Please draw the post that carries the pan of a 220 g analytical balance. Heights are from the top of the stem below it, which is 7 mm across with an M4 thread 9.5 mm deep.

- Spring: 11 mm outside, 9 mm inside, pushing up with 15 N at height 2.
- Calibration weight: a 140 g ring with a 12 mm bore that opens at 45° to 16 mm at its underside. It parks with its underside at 6, clear of the post by at least 1 mm, and is lowered to rest at 4. It must land centred within 0.1 mm.
- Deck: an 11 mm bore from 20 to 26, which stops the post when it is knocked sideways.
- Pan hub: a tapered socket, 8 mm at its mouth at 31, narrowing by 0.4 mm per mm. The pan lifts off by hand.

A central push may reach 50 N. The stem hangs in hinges 0.06 mm thick, so joining the two must put no torque on them. The post also earths the pan. It must not be magnetic. 3,000 a year.

The post's working faces are round about one axis, so it is turned from bar. Brass cuts cleanly, conducts and is not magnetic.

A collar 19 mm across does two jobs. Its underside takes the spring, centred by an 8.8 mm spigot. Its top, at 4 mm, is the seat of the calibration weight. A 45° cone above the seat guides the ring down and leaves it 0.1 mm of play. Above the cone the post narrows to 8 mm, so the parked ring is 2 mm clear of it, and 1.5 mm clear of the cone's edge. The same 8 mm leaves 1.5 mm in the deck's bore.

The top is a cone that matches the hub's socket, so the pan centres itself and lifts off without tools.

An M4 thread joins the post to the stem. A 2 mm cross hole takes a pin to hold the post while the stem is turned against it, so the hinges feel no torque. Even if the stem's end face took the whole 50 N push, it would see 50 / 26 = 1.9 MPa. A push on the pan's rim is to be tested.

The model, in CadQuery:

```python
"""Pan post."""

import cadquery as cq

CELL_Z = 14
CELL_H = 44
POST_Z, POST_D, SEAT_D, SEAT_H, CONE_Z, CONE_H, CONE_TIP = CELL_Z + CELL_H, 8, 19, 4, 89, 6.5, 5.4
SPIGOT_H = 2
SPRING_D = 11
SPRING_WIRE = 1
TOMMY_D = 2
TOMMY_Z = 16
WEIGHT_BORE = 12
WEIGHT_CONE = 2


def turned(outline):
    return cq.Workplane("XZ").polyline(outline).close().revolve(360, (0, 0, 0), (0, 1, 0))


POST_OUTSIDE = [(CONE_TIP / 2, CONE_Z + CONE_H - POST_Z), (POST_D / 2, CONE_Z - POST_Z), (POST_D / 2, SEAT_H + WEIGHT_CONE), (WEIGHT_BORE / 2 - 0.1, SEAT_H + WEIGHT_CONE),
                (WEIGHT_BORE / 2 - 0.1 + WEIGHT_CONE, SEAT_H), (SEAT_D / 2, SEAT_H)]
SPIGOT_R = SPRING_D / 2 - SPRING_WIRE - 0.1
POST_UNDERSIDE = [(1.5, -8), (2, -7.5), (2, -2), (1.5, -2), (1.5, 0), (SPIGOT_R, 0), (SPIGOT_R, SPIGOT_H), (SEAT_D / 2, SPIGOT_H)]

post = turned([(0, -8), *POST_UNDERSIDE, *POST_OUTSIDE[::-1], (0, POST_OUTSIDE[0][1])])
tommy_hole = cq.Workplane("YZ", origin=(0, 0, TOMMY_Z)).circle(TOMMY_D / 2).extrude(POST_D, both=True)

result = post.cut(tommy_hole)
```
